We need a cover to keep balls, leads and fingers out of the gears on a steered wheel module. Four a year. Datum: the steering axis, heights from the floor.

- **Top plate:** its edge runs round radii of 8 at (38, 52), (−100, −38) and (−38, −100). Between them it bulges out round radii of 14 at (−57.5, 0) and 16 at (0, −63.1). Upper face at 149.8, with M3 threads at (24, 30), (−85, −53) and (−53, −85). Other screw heads on it reach 154.4.
- **Encoder on the axis:** 26 mm across, up to 157.8.
- **Steering gear:** radius 56.3 about the axis, from 119.1 up.
- **Gears of radius 30:** at (−57.5, 0) and (0, −63.1), up to 143.4.
- **Motor pinions:** at (−95, 0) and (0, −99.4). The first motor's screw heads reach 30.2 from its axis.
- **Base plate below:** top at 117.5. It has finger-wide windows under the gears, and the encoder's lead drops through one in each plate.
- **Room:** stay under 173, where a link of the intake turns above the front modules. At one corner a plate stands at y = 34.9, for x below −54.

It gets hit by 0.22 kg foam balls, and every gram counts.

The cover has to follow several circles closely, with a plate only 35 mm from the axis on one side. A plain box would hit that plate, so I join three round drums with a lower flat: radius 59.2 over the steering gear, 32.4 and 30 over the motors.

Sintered PA12 suits four pieces. The powder carries the roof, so the hollow inside needs no supports, and nylon takes knocks without cracking. The wall is 1.6 mm, and 3.6 mm at the raised middle of each drum. That leaves 1.3 mm round the steering gear and 0.6 mm over the encoder.

The rim ends at 118, half a millimetre above the base plate, so the teeth are shut in from above and from the sides, but the cover rests only at its screws. It doesn't guard them from below, where a finger still reaches them through the base plate's windows. Those must become pockets with a 1.5 mm floor and an 8 mm hole for the encoder's lead, which adds some 16 g a module. Until then, switch the robot off before reaching in there. Three 10 mm columns stand on the top plate. Their counterbores leave 3.4 mm under the heads, so an M3 × 8 screw puts 4.6 mm of thread into the plate and doesn't come through.

The part in FreeCAD (millimetres):

```python
"""Module cover."""

import math
import FreeCAD as App
import Part
from FreeCAD import Vector


def polar(r, angle, centre=(0, 0)):
    return centre[0] + r * math.cos(math.radians(angle)), centre[1] + r * math.sin(math.radians(angle))


def bearing_of(a, b):
    """The direction from a to b, in degrees."""
    return math.degrees(math.atan2(b[1] - a[1], b[0] - a[0]))


THIN = 4.76
CLEAR_M3 = 3.4
MODULE = 1.25
TOP_PLATE_Z = 145
STEER_TEETH, STEER_PINION, HIGH_TEETH, STEER_MOTOR_TEETH = 88, 13, 46, 12  # 26 to 1
DRIVE_MOTOR_TEETH = 14
IDLER_AT = (-HIGH_TEETH * MODULE, 0)
DRIVE_MOTOR_AT = (IDLER_AT[0] - (HIGH_TEETH + DRIVE_MOTOR_TEETH) * MODULE / 2, 0)
STEER_SHAFT_AT = (0, -(STEER_TEETH + STEER_PINION) * MODULE / 2)
STEER_MOTOR_AT = (0, STEER_SHAFT_AT[1] - (HIGH_TEETH + STEER_MOTOR_TEETH) * MODULE / 2)
MODULE_POSTS = ((38, 52), (-100, -38), (-38, -100))
COVER_WALL, COVER_Z, COVER_WEB_Z, COVER_TOP = 1.6, 118, 156.6, 160  # the cover's rim, the flat between its drums, and their tops
COVER_DRUMS = (((0, 0), 59.2, 25), (DRIVE_MOTOR_AT, 32.4, 9), (STEER_MOTOR_AT, 30, 9))  # centre, radius, and that of the boss on top
COVER_SCREWS = ((24, 30), (-85, -53), (-53, -85))
COVER_SEAT = 3.4


def wrap(circles, z):
    """The outline that runs anticlockwise round circles (x, y, r), as a face at height z."""
    normals = [bearing_of(a, b) - math.degrees(math.acos((a[2] - b[2]) / math.dist(a[:2], b[:2]))) for a, b in zip(circles, circles[1:] + circles[:1])]
    corners = []
    for c, start, end in zip(circles, normals[-1:] + normals[:-1], normals):
        sweep = (end - start) % 360
        corners.append([Vector(*polar(c[2], start + sweep * f, c), z) for f in (0, 0.5, 1)])
    edges = []
    for corner, after in zip(corners, corners[1:] + corners[:1]):
        edges.append(Part.Arc(*corner).toShape())
        edges.append(Part.makeLine(corner[-1], after[0]))
    return Part.Face(Part.Wire(edges))


def top_plate_edge(more, z):
    return wrap([(*p, r + more) for p, r in ((MODULE_POSTS[0], 8), (IDLER_AT, 14), (MODULE_POSTS[1], 8), (MODULE_POSTS[2], 8), (STEER_SHAFT_AT, 16))], z)


def cover_form(under):
    """A module's cover as a solid, this far under its outside."""
    gear_r, edge, top = (HIGH_TEETH / 2 + 1) * MODULE + 1 + COVER_WALL, 3, COVER_TOP - under
    height = COVER_WEB_Z - under - COVER_Z
    form = [top_plate_edge(0.8 + COVER_WALL - under, COVER_Z).extrude(Vector(0, 0, height))]
    for p in (IDLER_AT, STEER_SHAFT_AT):
        form.append(Part.makeCylinder(gear_r - under, height, Vector(*p, COVER_Z)))
    for centre, r, boss in COVER_DRUMS:
        form.append(Part.makeCylinder(r - under, top - edge - COVER_Z, Vector(*centre, COVER_Z)))
        form.append(Part.makeCone(r - under, r - under - edge, edge, Vector(*centre, top - edge)))
        if not under:
            form.append(Part.makeCone(boss + 1, boss, 2, Vector(*centre, top)))
    return form[0].multiFuse(form[1:]).removeSplitter()


def make_module_cover():  # a round drum over the steering gear and one over each motor keep balls, leads and fingers out of the teeth
    seat = TOP_PLATE_Z + THIN
    cover = cover_form(0).cut(cover_form(COVER_WALL))
    posts = [Part.makeCylinder(5, top - seat, Vector(*p, seat)) for p, top in zip(COVER_SCREWS, (COVER_TOP, COVER_WEB_Z, COVER_WEB_Z))]
    cover = cover.multiFuse(posts).removeSplitter()
    for p in COVER_SCREWS:
        cover = cover.cut(Part.makeCylinder(CLEAR_M3 / 2, COVER_TOP - COVER_Z, Vector(*p, COVER_Z)))
        cover = cover.cut(Part.makeCylinder(3.3, COVER_TOP - seat, Vector(*p, seat + COVER_SEAT)))
    return cover.removeSplitter()


result = make_module_cover()
Part.show(result)
```
